A welding robot turns on this base. Origin: turning axis, mounting plane; x forward, y left. Three M16 screws hold it at (262, 0) and (-190, ±195). A roller ring, 240 mm across, lies on a 2 mm disc from z = 132, with twelve M8 x 35 screws from below on a 217 mm circle. The frame sweeps over from z = 169. A 25 mm stop pin is pressed 72 mm deep at (208, 0), from z = 100; in an overrun the frame bends it at 8 kN, at z = 175, which turns the base with 1,660 Nm. Inside left, a 16 mm cable rolls at 208 mm radius, z = 27; its tie mount hangs at (-141, 141, 46) on an M6 screw. A 140 x 90 mm board hangs at (-225, 30, 136) and an earth bar at (-220, -100, 136). A battery enters through the left wall at (-250, 82), needing 102 x 44 mm. Earth wires are screwed on inside at (-186, -62, 136), M5, and outside on the left wall at (-334, 38), M6. A 264 x 140 mm plug plate leans at 60 degrees, centred on (-336, 0, 86); a 2 mm plate closes the underside. Loads are 2,400 Nm tilting and 910 Nm turning, amid spatter. 1,000 yearly.

It has to be a stiff seat and a closed electrical box at once. A weldment would need many plates and seams, so I sand cast it in A356 round one core, with walls of 13 mm, and machine it from above, below, the rear and the left.

The round body narrows to a neck, 260 mm across, that holds the ring in a 240.1 mm bore. Under the ring a 20 mm shelf takes the screws; the worst one sees 4 x 2,400 / (12 x 0.217) = 3.7 kN. Only the three feet touch the mounting plane, so it can't rock, and the rim stays 10 mm up, which leaves room for the bottom plate. With the arm over one edge of that triangle, the third foot pulls 2,400 / 0.358 = 6.7 kN.

The stop pin sits in a solid column that grows out of the front wall. The rear box stops at z = 164, 5 mm under the turning frame, and board and earth bar hang from bosses in its roof.

The part in CadQuery (millimetres):

```python
"""Base."""

import math
import cadquery as cq


def polar(radius, angle, about=(0, 0)):
    return about[0] + radius * math.cos(math.radians(angle)), about[1] + radius * math.sin(math.radians(angle))


def heading(a, b):
    return math.degrees(math.atan2(b[1] - a[1], b[0] - a[0]))


def bolt_circle(diameter, count, start=0, about=(0, 0)):
    return [polar(diameter / 2, start + 360 * k / count, about) for k in range(count)]


def both_sides(*spots):
    return [(x, side * y) for x, y in spots for side in (1, -1)]


DRAFT = 1.5
LEAD_IN = 0.5
MARK_D, MARK_DEPTH = 3.5, 2  # zero marks: two pits, one on each side of a joint, take a two-pin gauge in the zero pose
CLEARANCE = {3: 3.4, 4: 4.5, 5: 5.5, 6: 6.6, 8: 9, 10: 11, 16: 18.5}
CAP_HEAD = {3: (5.5, 2.5), 4: (7, 3), 5: (8.5, 4), 6: (10, 5), 8: (13, 6), 10: (16, 8), 16: (24, 14)}  # ISO 4762: head, key
SLEW = (115, 240, 28)
SLEW_OUTER_BOLTS = bolt_circle(217, 12, 15)
BOSS_END = -33
BASE_R, BASE_RIM, BASE_SIDE, BASE_WALL = 232, 10, 90, 13
NECK_R, NECK_FOOT, NECK_TOP, SHELF = 130, 122, 166, 112
BOX_HALF, BOX_TOP, BOX_REAR, BOX_SLOPE = 150, 164, -380, 60
FOOT_H, FOOT_R = 42, 31
FEET = [(262, 0), *both_sides((-190, 195))]
STOP_PIN_AT, STOP_PIN_SEAT = (208, 0), 100
STOP_SHANK = (25, 72)
BELLY_SCREWS = both_sides(polar(225.5, 35), polar(225.5, 100), (-330, 143))
PANEL_SCREWS = both_sides((-122, 60), (0, 60), (122, 60))
MEASURING_BOARD_AT = (-225, 30, 136)
MEASURING_BOARD_HOLES = both_sides((-64, 39), (0, 39), (64, 39))
HATCH_AT = (-250, 82)
HATCH = (102, 44)
HATCH_CORNER = 8
HATCH_RIM = 14
HATCH_SCREWS = [(side * (HATCH[0] + HATCH_RIM) / 2, 0) for side in (-1, 1)]
EARTH_BAR_AT = (-220, -100)
EARTH_BAR_SCREWS = [(EARTH_BAR_AT[0] + x, EARTH_BAR_AT[1]) for x in (-50, 50)]
EARTH_AT = (-186, -62)
OUTER_EARTH_AT = (-84, 44)
TIE_MOUNT_H = 10
MEMBRANE_T = 2
LOOP_Z = 27
LOOP_R = 200
LOOP_START = 135
BASE_TIE_AT = (*polar(LOOP_R, LOOP_START), LOOP_Z + 9 + TIE_MOUNT_H)
CASE_Z = 195
SLEW_Z = CASE_Z + BOSS_END - SLEW[2]
SLOPE_X, SLOPE_Z = polar(88, BOX_SLOPE, (BOX_REAR, BASE_RIM))
SLOPE = cq.Plane(
    origin=(SLOPE_X, 0, SLOPE_Z),
    xDir=(0, -1, 0),
    normal=(-math.sin(math.radians(BOX_SLOPE)), 0, math.cos(math.radians(BOX_SLOPE))),
)
BOARD_SEAT = cq.Plane(origin=MEASURING_BOARD_AT, xDir=(0, 1, 0), normal=(0, 0, -1))
LEAN_Y, LEAN_Z = math.sin(math.radians(DRAFT)), math.cos(math.radians(DRAFT))
HATCH_RISE = HATCH_AT[1] - BASE_RIM
HATCH_SEAT = cq.Plane(
    origin=(HATCH_AT[0], BOX_HALF - HATCH_RISE * LEAN_Y, BASE_RIM + HATCH_RISE * LEAN_Z),
    xDir=(1, 0, 0),
    normal=(0, LEAN_Z, LEAN_Y),
)


def belt(circles, height):
    """The outline that a belt takes round circles (x, y, r), listed anticlockwise."""
    pairs = list(zip(circles, circles[1:] + circles[:1]))
    normals = [heading(a, b) - math.degrees(math.acos((a[2] - b[2]) / math.dist(a[:2], b[:2]))) for a, b in pairs]
    first = circles[0]
    outline = cq.Workplane("XY", origin=(0, 0, height)).moveTo(*polar(first[2], normals[-1], first))
    for (a, b), before, after in zip(pairs, normals[-1:] + normals, normals):
        middle = before + (after - before) % 360 / 2
        outline = outline.threePointArc(polar(a[2], middle, a), polar(a[2], after, a)).lineTo(*polar(b[2], after, b))
    return outline.close()


def oblong(width, height, radius):
    return cq.Sketch().rect(width, height).vertices().fillet(radius)


def discs(spots, diameter, start, end, on="XY", draft=0):
    """Round pads between two heights over a plane."""
    pads = cq.Workplane(on).workplane(offset=start).pushPoints(spots).circle(diameter / 2)
    return pads.extrude(end - start, taper=draft) if draft else pads.extrude(end - start)


def turned(*corners):
    """Revolves a half section through corners (radius, height), or (radius, height, r) where it is rounded."""
    points = [corner[:2] for corner in corners]
    section = cq.Sketch().polygon(points + points[:1])
    for x, y, radius in (corner for corner in corners if len(corner) == 3):
        section = section.vertices(cq.selectors.NearestToPointSelector((x, y, 0))).fillet(radius).reset()
    return cq.Workplane("XZ").placeSketch(section).revolve(360, (0, 0, 0), (0, 1, 0))


def rear_box(inset):
    front, rear = -100 - 2.4 * inset, BOX_REAR - 40
    behind_slope = cq.Workplane(SLOPE).workplane(offset=-inset).rect(800, 800).extrude(200)
    return (
        cq.Workplane("XY", origin=((front + rear) / 2, 0, BASE_RIM))
        .placeSketch(oblong(front - rear, 2 * (BOX_HALF - inset), 30 - inset))
        .extrude(BOX_TOP - inset - BASE_RIM, taper=DRAFT)
        .faces(">Z")
        .edges()
        .fillet(10 - inset / 2)
        .cut(behind_slope)
    )


def base_body():
    body = turned(
        (0, BASE_RIM),
        (BASE_R, BASE_RIM),
        (BASE_R - 3, BASE_SIDE, 10),
        (NECK_R + 2, NECK_FOOT, 8),
        (NECK_R, NECK_TOP),
        (0, NECK_TOP),
    ).union(rear_box(0))
    for x, y in FEET:
        outline = belt([(x, y, FOOT_R), (0.8 * x, 0.72 * y, FOOT_R + 8)], BASE_RIM)
        body = body.union(outline.extrude(FOOT_H - BASE_RIM, taper=3))
    return (
        body
        .union(discs(FEET, 2 * FOOT_R - 6, BASE_RIM, 0, draft=3))
        .union(discs([STOP_PIN_AT], 38, BASE_SIDE - 4, STOP_PIN_SEAT + 4, draft=5))
    )


def base_room():
    inner = BASE_R - BASE_WALL
    depth = BASE_WALL + 4
    panel_opening = cq.Workplane(SLOPE).workplane(offset=-depth).placeSketch(oblong(224, 104, 8)).extrude(depth)
    hatch_opening = cq.Workplane(HATCH_SEAT).workplane(offset=-depth).placeSketch(oblong(*HATCH, HATCH_CORNER)).extrude(depth)
    tie_boss = belt([(*BASE_TIE_AT[:2], 15), (*polar(inner + 6, LOOP_START), 15)], BASE_SIDE + 4).extrude(
        BASE_TIE_AT[2] - BASE_SIDE - 4, taper=2
    )
    stop_pin_boss = belt([(*STOP_PIN_AT, 27), (inner + 12, 0, 34)], BASE_SIDE + 4).extrude(BASE_RIM - BASE_SIDE, taper=3)
    return (
        turned(
            (0, BASE_RIM),
            (inner, BASE_RIM),
            (inner - 3, BASE_SIDE - 10, 6),
            (NECK_R - 6, SHELF - 1),
            (91, SHELF - 1),
            (89, NECK_TOP),
            (0, NECK_TOP),
        )
        .union(rear_box(BASE_WALL))
        .union(panel_opening)
        .union(hatch_opening)
        .cut(discs(MEASURING_BOARD_HOLES, 9, -17, 0, BOARD_SEAT, draft=3))
        .cut(discs([*EARTH_BAR_SCREWS, EARTH_AT], 14, BOX_TOP - 11, MEASURING_BOARD_AT[2], draft=3))
        .cut(tie_boss)
        .cut(stop_pin_boss)
    )


slew_r = (SLEW[1] + 0.1) / 2
slew_bore = turned(
    (0, SLEW_Z - MEMBRANE_T),
    (slew_r, SLEW_Z - MEMBRANE_T),
    (slew_r, NECK_TOP - LEAD_IN),
    (slew_r + LEAD_IN, NECK_TOP),
    (0, NECK_TOP),
)
zero_mark = cq.Plane(origin=(0, NECK_R, NECK_TOP - 6), xDir=(1, 0, 0), normal=(0, 1, 0))

result = (
    base_body()
    .cut(base_room())
    .cut(slew_bore)
    .cut(discs(SLEW_OUTER_BOLTS, CAP_HEAD[8][0] + 1.5, SHELF - 2, SHELF))
    .cut(discs(SLEW_OUTER_BOLTS, CLEARANCE[8], SHELF, SLEW_Z))
    .cut(discs(FEET, 35, FOOT_H, FOOT_H - 2))
    .cut(discs(FEET, CLEARANCE[16], FOOT_H, 0))
    .cut(discs([STOP_PIN_AT], STOP_SHANK[0] + 4, STOP_PIN_SEAT + 6, STOP_PIN_SEAT))
    .cut(discs([STOP_PIN_AT], STOP_SHANK[0], STOP_PIN_SEAT, STOP_PIN_SEAT - STOP_SHANK[1] - 1))
    .cut(discs([BASE_TIE_AT[:2]], 6, BASE_TIE_AT[2], BASE_TIE_AT[2] + 11))
    .cut(discs(BELLY_SCREWS, 5, BASE_RIM, BASE_RIM + 12))
    .cut(discs(PANEL_SCREWS, 5, 0, -BASE_WALL, SLOPE))
    .cut(discs(MEASURING_BOARD_HOLES, 3, 0, -9, BOARD_SEAT))
    .cut(discs(HATCH_SCREWS, 5, 0, -9, HATCH_SEAT))
    .cut(discs([OUTER_EARTH_AT], 6, 0, -BASE_WALL, HATCH_SEAT))
    .cut(discs(EARTH_BAR_SCREWS, 4, MEASURING_BOARD_AT[2], MEASURING_BOARD_AT[2] + 11))
    .cut(discs([EARTH_AT], 5, MEASURING_BOARD_AT[2], MEASURING_BOARD_AT[2] + 12))
    .cut(discs([(0, 0)], MARK_D, 2, -MARK_DEPTH, zero_mark))
)
```
